Please design one corner leg of a wooden shower stool; we need 4,000 a year. Datum: centre of the leg's lower end, z up, top at z = 426.

Two teak aprons, both with their top edges at z = 426, are glued in:
- Along x: shoulder at x = 43, 22 thick and 47 high. Upright tenon 29.8 x 9.8, 32 long, axis at y = 0, z = 402.5.
- Along y: shoulder at y = 22, 22 thick and 64 high. Upright tenon 43.8 x 9.8, 36 long, axis at x = 0, z = 390.

Both tenons have round ends, and a 2 mm fillet at the root that the mortise must clear. Pegs 5.9 across and 36 long lock them. One enters from the +y side, 18 behind the first shoulder, on its axis. Two enter from the -x side, 12 behind the second shoulder and 11 above and below its axis.

A 30 mm rubber foot is held by a 4 mm wood screw that reaches 25.5 into the leg. The seat's edges are at x = -26 and y = -26; stay inside them.

Loads: 1,500 N down on the top, 68 N m at the first joint and 79 N m at the second. Wet daily, with soap.

The two tenons meet near the top, so the joint shapes this leg. I use teak, which stands daily wetting uncoated, with the grain upright. The shaft is 44 mm square with 12 mm corner radii. The head is 65 mm wide to reach the shoulder at x = 43, and is undercut at 33 mm radius below the apron.

The mortises are 1 mm deeper than the tenons, for glue. That leaves 5 mm of wood between them, 7 mm behind the deeper one and 14 mm above it.

A CNC router cuts the leg from a blank as wide as the head. The mortises therefore have round ends, and each has a 2 mm lead-in. The 6 mm peg holes stop 37 mm deep, so they don't show on the far faces. The foot screw gets a 2.8 mm pilot, 27.5 mm deep. The lower edge is rounded 5 mm and the top edge 2 mm.

The model, in CadQuery:

```python
"""Left leg."""

from math import radians, tan
import cadquery as cq

EDGE_R = 2
BASE_H = 432
LEG, LEG_R, HEAD_W, TOE_R = 44, 12, 65, 5
APRON_H = 47
APRON_TENON = (30, 10, 32)  # wide, thick, long
SIDE_TENON = (44, 10, 36)
SIDE_TENON_DROP = 14  # wood of the leg above that mortise
GLUE_ROOM = 1
MOUTH = 2
PEG_HOLE = 6
PEG_L = 36
PEG_INSET = 18
SIDE_PEG_INSET, SIDE_PEG_PITCH = 12, 22  # two pegs in each side tenon
FOOT_H = 6
SCREW_L = 30
PILOT = 2.8
FOOT_SINK = 1.5  # screw head above the tread
LEG_L = BASE_H - FOOT_H
HEAD_X = HEAD_W - LEG / 2
COVE_R = HEAD_W - LEG + LEG_R
APRON_Z = BASE_H - APRON_H / 2
SIDE_JOINT_Z = BASE_H - SIDE_TENON_DROP - SIDE_TENON[0] / 2
FOOT_PILOT_L = SCREW_L - FOOT_H + FOOT_SINK + 2


def mortise(face, size):
    """A mortise with a flared mouth, cut along the normal of the plane face."""
    wide, thick, long = size
    mouth = cq.Workplane(face).slot2D(wide + 2 * MOUTH, thick + 2 * MOUTH).extrude(MOUTH, taper=45)
    return mouth.union(cq.Workplane(face).slot2D(wide, thick).extrude(long + GLUE_ROOM))


def drilled(d, depth):
    """A blind hole down from z = 0, with the drill's point."""
    return (
        cq.Workplane("XZ")
        .polyline([(0, 0), (0, -depth - d / 2 / tan(radians(59))), (d / 2, -depth), (d / 2, 0)])
        .close()
        .revolve(360, (0, 0, 0), (0, 1, 0))
    )


def leg_pegs(hand):
    """Where a leg's pegs enter: one from the inner face for the long apron, two from the stool's side for the side apron."""
    long_peg = cq.Location((hand * (HEAD_X - PEG_INSET), LEG / 2, APRON_Z - FOOT_H), (1, 0, 0), -90)
    heights = [SIDE_JOINT_Z - FOOT_H + way * SIDE_PEG_PITCH / 2 for way in (-1, 1)]
    return [
        long_peg,
        *[cq.Location((-hand * LEG / 2, LEG / 2 - SIDE_PEG_INSET, z), (0, 1, 0), -90 * hand) for z in heights],
    ]


hand = 1

under = LEG_L - APRON_H
joint = LEG_L - APRON_H / 2

head = (
    cq.Workplane("XY", origin=(hand * (HEAD_W - LEG) / 2, 0, LEG_L))
    .rect(HEAD_W, LEG)
    .extrude(-(APRON_H + COVE_R))
    .edges("|Z")
    .fillet(LEG_R)
)
cove = (
    cq.Workplane("XZ", origin=(hand * HEAD_X, 0, under - COVE_R))
    .circle(COVE_R)
    .extrude(LEG / 2, both=True)
)
post = cq.Workplane("XY").rect(LEG, LEG).extrude(under).edges("|Z").fillet(LEG_R)

leg = head.cut(cove).union(post)
leg = leg.faces("<Z").edges().fillet(TOE_R)
leg = leg.faces(">Z").edges().fillet(EDGE_R)

leg = leg.cut(mortise(cq.Plane((hand * HEAD_X, 0, joint), (0, 0, 1), (-hand, 0, 0)), APRON_TENON))
leg = leg.cut(mortise(cq.Plane((0, LEG / 2, SIDE_JOINT_Z - FOOT_H), (0, 0, 1), (0, -1, 0)), SIDE_TENON))

peg_hole = drilled(PEG_HOLE, PEG_L + GLUE_ROOM).val()
for place in leg_pegs(hand):
    leg = leg.cut(cq.Workplane(obj=peg_hole.moved(place)))
leg = leg.cut(drilled(PILOT, FOOT_PILOT_L).rotate((0, 0, 0), (1, 0, 0), 180))

result = leg
```
